Grain container of a spreading drone. Heights are from the tops of two beams, the rest from the outlet's vertical axis.
- Holds 10 kg of fertiliser, or 18 L of light seed, and survives landings at three times its weight.
- Rests on the beams: inner faces 95 mm to each side, outer faces 115.
- Keepers there take two M5 thumb screws a side, at height 17, 33 ahead and 43 behind.
- Spreader below, 1.6 kg: round spigot, 114 mm outside, ending at -333, held by three M5 screws at -321, 120 degrees apart, one of them on the right.
- A controller is screwed to the front at -132, on a face 52 mm ahead, with M4 screws 68 mm apart.
- Bodies between the beams leave 78 mm ahead and 98 behind. A canopy slopes from 78 ahead at height 41 to 152 ahead at 148. The battery stands 102 behind.
- Wide top opening with a push-on lid.
- Fertiliser, sun. 3,000 a year.

The shape has to be wide above the beams, narrow between them and round at the foot. To gain volume I also let it bulge wider than its mouth. A core could not leave that, so injection moulding is out. Blow moulding forms it in one hollow piece, and polyethylene stands fertiliser. Sun makes it brittle, so the grade must be UV-stabilised.

The wall is 2.2 mm. The waist sits on the beams with a ledge about 100 mm long on each side. Even if only 10 mm of its width bears, grain, spreader and hopper, about 13 kg, give 13 x 9.81 x 3 / 2,000 mm² = 0.19 MPa. Bending counts for more. Below the ledge the wall steps in to the neck, about 17 mm inside the flat of the beams. If the neck's whole girth of 550 mm shares the 383 N, the wall sees 383 x 17 / (550 x 2.2² / 6) = 15 MPa, and HDPE yields at about 25. But if the two ledges took it all, they would see 383 x 17 / (200 x 2.2² / 6) = 40 MPa, so 2.2 mm is not surely enough. From ledge to neck the wall must be blown 3 mm thick, inward, which brings even that down to 22 MPa. The bulb above leans forward over the canopy and brings the volume to about 22 L. A mark pressed into the wall shows 10 L, because a brimful of fertiliser would overload the craft.

In front, waist and bulb clear the canopy by only about 1 mm. A blown wall scatters by as much and bulges when full, so both must be drawn back to leave 3 mm before the mould is made.

The mould opens fore and aft, so the controller's recess lies in its front half. Large radii keep the wall from thinning at corners. The closed ends are trimmed off, and the screw holes and four holes for the lid's bumpers are drilled in a jig.

The model, in build123d, has neither change yet: its wall is still 2.2 mm from ledge to neck, and its waist and bulb still clear the canopy by only about 1 mm:

```python
"""Hopper. The beams' tops are at z = 517, and the outlet's axis is at x = 0, y = -10. The front looks to -y, and left is +x."""

import math
from functools import cache
from build123d import *

DRAFT = 0.6
WALL = 3
FLOOR_Z = 454
DECK_Z = FLOOR_Z + WALL
BEAM_X = 105
BEAM_W = 20
BEAM_H = 60
BEAM_TOP = DECK_Z + BEAM_H
NECK_Y, HOPPER_WALL, HOPPER_TOP, SPIGOT_D, SPIGOT_Z = -10, 2.2, 812, 114, 183
MOUTH = [(44, -147.5), (149, -122), (152, NECK_Y), (150, 49.5), (44, 75.5)]
BUMPER_STEM, BUMPER_Z, BUMPER_FROM_CORNER = 9, HOPPER_TOP - 10, 26
LOCK_Z = 196
LOCK_ANGLES = (60, 180, 300)
LOCK_HOLE, LOCK_HOLE_Z, SPIGOT_END = 6, LOCK_Z + 0.48, SPIGOT_Z + 0.6  # the spreader hangs on the holes' lower edges
KEEPER_X = BEAM_X + BEAM_W / 2
KEEPER_Y = -5
HOPPER_SCREWS = [(-38, 534), (38, 534)]
HOPPER_NUT = 7
FILL_MARK_Z = 601  # 10 L, the rated load of fertiliser; lighter seed may stand higher
RECESS_Y = -62
MODULE_Z = 385
MODULE_EAR = 34
ADD, CUT, KEEP, ASIDE = Mode.ADD, Mode.SUBTRACT, Mode.INTERSECT, Mode.PRIVATE
XY, XZ, YZ = Plane.XY, Plane.XZ, Plane.YZ
BOTH = (1, -1)


def tan(angle):
    return math.tan(math.radians(angle))


def polar(radius, angle, centre=(0, 0)):
    return (centre[0] + radius * math.cos(math.radians(angle)), centre[1] + radius * math.sin(math.radians(angle)))


def rect(x0, x1, y0, y1):
    return [(x0, y0), (x1, y0), (x1, y1), (x0, y1)]


def paired(points):
    """The points and their mirror images across x = 0; a half outline becomes a whole one."""
    return list(points) + [(-p[0], *p[1:]) for p in points[::-1] if p[0]]


def sided(points, side):
    return [(side * p[0], *p[1:]) for p in points]


def anticlockwise(points):
    area = sum(a[0] * b[1] - a[1] * b[0] for a, b in zip(points, points[1:] + points[:1]))
    return points if area > 0 else points[::-1]


def inset(points, gap):
    """The outline moved inward by gap."""
    corners, moved = [Vector(p) for p in anticlockwise(points)], []
    for before, here, after in zip(corners[-1:] + corners, corners, corners[1:] + corners[:1]):
        a, b = (Vector(0, 0, 1).cross(edge).normalized() for edge in (here - before, after - here))
        moved.append(tuple(here + (a + b) * gap / (1 + a.dot(b)))[:2])
    return moved


def sketch(plane, points, radius=0):
    with BuildSketch(plane) as outline:
        Polygon(*anticlockwise(points), align=None)
        if radius:
            fillet(outline.vertices(), radius)
    return outline.sketch


def pad(plane, points, start, end, draft=DRAFT, radius=0, mode=ADD):
    """An outline extruded from start to end above the plane, narrowing by the draft."""
    base = Plane(plane.offset(start).origin, z_dir=plane.z_dir * (end - start))
    block = extrude(sketch(plane.offset(start), points, radius), abs(end - start), dir=base.z_dir, mode=ASIDE).solid()
    if draft:
        block = block.draft([face for face in block.faces() if abs(face.normal_at().dot(base.z_dir)) < 0.5], base, draft)
    return block if mode == ASIDE else add(block, mode=mode)


def turned(plane, profile, at=(0, 0), mode=ADD, start=0, arc=360):
    """A (radius, height) profile revolved about the plane's normal."""
    centre = plane.from_local_coords((*at, 0))
    spoke = plane.x_dir.rotate(Axis((0, 0, 0), plane.z_dir), start)
    section = sketch(Plane(centre, spoke, spoke.cross(plane.z_dir)), profile)
    return revolve(section, Axis(centre, plane.z_dir), arc, mode=mode)


def post(plane, spots, diameter, start, end, draft=DRAFT, mode=ADD):
    """Round bosses, narrowing from start to end by the draft."""
    profile = [(0, start), (diameter / 2, start), (diameter / 2 - abs(end - start) * tan(draft), end), (0, end)]
    bosses = [turned(plane, profile, spot, ASIDE) for spot in spots]
    return bosses if mode == ASIDE else add(bosses, mode=mode)


def hole(plane, spots, diameter, mouth, floor, draft=0):
    return post(plane, spots, diameter, mouth, floor, draft, CUT)


def facets(corners, wall=0, open_to=None, mode=ADD):
    """A symmetric, convex, faceted block through the corners, with every facet moved in by wall, but for the one that looks along open_to."""
    hull = ConvexPolyhedron(paired(corners), mode=ASIDE)
    block, normals = Solid.make_box(1200, 1200, 1200, Plane((-600, -600, -200))), []
    for face in hull.faces().sort_by(SortBy.AREA, reverse=True):
        normal = face.normal_at()
        if any(normal.get_angle(other) < 1 for other in normals):
            continue
        normals.append(normal)
        gap = -2 if open_to and normal.dot(Vector(open_to)) > 0.999 else wall
        block = block.split(Plane(face.center() - normal * gap, z_dir=normal), Keep.BOTTOM)
    return block if mode == ASIDE else add(block, mode=mode)


def rounded(corners, radius):
    """A faceted block with rounded edges."""
    return offset(facets(corners, radius, mode=ASIDE), radius, mode=ASIDE)


def creases(part, least=3, inside=False):
    """The edges at which two faces meet at more than the least angle, or only the inside corners among them."""
    normals = {}
    for face in part.faces():
        for edge in face.edges():
            normals.setdefault(edge, []).append(face.normal_at(edge @ 0.5))
    return [edge for edge, pair in normals.items() if pair[0].get_angle(pair[-1]) > least and (not inside or pair[0].cross(pair[-1]).dot(edge % 0.5) < 0)]


def level(z, points):
    return [(x, y, z) for x, y in points]


@cache
def hopper_form():
    """The blown body before trimming: mouth, faceted bulb, the waist that rests on the beams, funnel, neck and spigot."""
    y = NECK_Y
    bulb = (level(755, [(0, -160), (153, -126.3), (160.3, y), (156, 55), (46, 81)]) + level(700, [(0, -163), (167, -126.3), (172, y), (166, 48), (46, 85)])
            + [(0, -156.3, 659), (74, -137.7, 645)] + level(595, [(163, -74), (166, y), (163, 35)]) + level(552, [(0, -82), (146, -50), (148, y), (146, 40), (60, 78)]))
    saddle = [(70, -87), (114, -54), (116, y), (114, 44), (66, 74)]
    throat = [(56, -85.8), (91, -58), (92.2, y), (91, 44), (58, 70)]
    section = [(52, -84.6), (80, -64), (82, y), (80, 38), (52, 61)]
    waist = level(575, saddle) + level(BEAM_TOP, saddle)
    funnel = level(535, throat) + level(498, throat)
    neck = level(545, section) + level(234, section) + level(216, [p for p in inset(paired(section), 9) if p[0] > 0])
    spigot = post(XY, [(0, y)], SPIGOT_D, SPIGOT_Z - 70, 230, 0, ASIDE)
    hollows = [(rect(-44, 44, 351, 492), RECESS_Y, 6), (rect(-11, 11, 277, 365), RECESS_Y - 3, 6)]
    hollows += [(rect(side * 66 - 12, side * 66 + 12, 764, 770), -137, 2.8) for side in BOTH] + [(rect(-22, 22, 791, 801), -144.5, 3.5)]
    with BuildPart() as form:
        add(rounded(level(720, MOUTH) + level(900, MOUTH), 18))
        for lobe in [rounded(bulb, 8), rounded(waist, 7), rounded(funnel, 7), rounded(neck, 12), *spigot]:
            add(lobe)
            fillet(creases(form.part), 3)
        for outline, floor, radius in hollows:
            hollow = pad(XZ, outline, -floor, -floor + 30, -5, radius, ASIDE)
            add(hollow.fillet(0.7 * radius, hollow.edges().group_by(Axis.Y)[-1]), mode=CUT)
        mark = pad(XZ, rect(-35, 35, FILL_MARK_Z - 3, FILL_MARK_Z + 3), -77.5, -100, -5, 2.8, ASIDE)
        add(mark.fillet(2, mark.edges().group_by(Axis.Y)[0]), mode=CUT)
        fillet([edge for edge in creases(form.part) if edge.center().Z < 700], 6)
        fillet(creases(form.part), 3)
    return form.part


def bumper_seats():
    """Four places on the rim, each near a corner, looking outward."""
    seats = []
    for side in BOTH:
        for middle, corner in (map(Vector, sided(facet, side)) for facet in (MOUTH[:2], MOUTH[:2:-1])):
            along = (middle - corner).normalized()
            seats.append(Plane(corner + along * BUMPER_FROM_CORNER + (0, 0, BUMPER_Z), z_dir=along.cross(Vector(0, 0, side * middle.Y))))
    return seats


with BuildPart() as hopper:
    add(hopper_form())
    add(offset(hopper_form(), -HOPPER_WALL, mode=ASIDE), mode=CUT)
    pad(XY, rect(-200, 200, -200, 200), SPIGOT_END, HOPPER_TOP - 0.1, 0, mode=KEEP)
    for angle in LOCK_ANGLES:
        hole(Plane((0, NECK_Y, LOCK_HOLE_Z), z_dir=polar(1, angle)), [(0, 0)], LOCK_HOLE, 60, 50)
    for seat in bumper_seats():
        hole(seat, [(0, 0)], BUMPER_STEM, 1, -4)
    hole(XZ, [(side * MODULE_EAR, MODULE_Z) for side in BOTH], 6, -RECESS_Y + 1, -RECESS_Y - 4)
    for side in BOTH:
        hole(YZ, [(KEEPER_Y + y, z) for y, z in HOPPER_SCREWS], HOPPER_NUT, side * (KEEPER_X + 1), side * (KEEPER_X - 6))

result = hopper.part
```
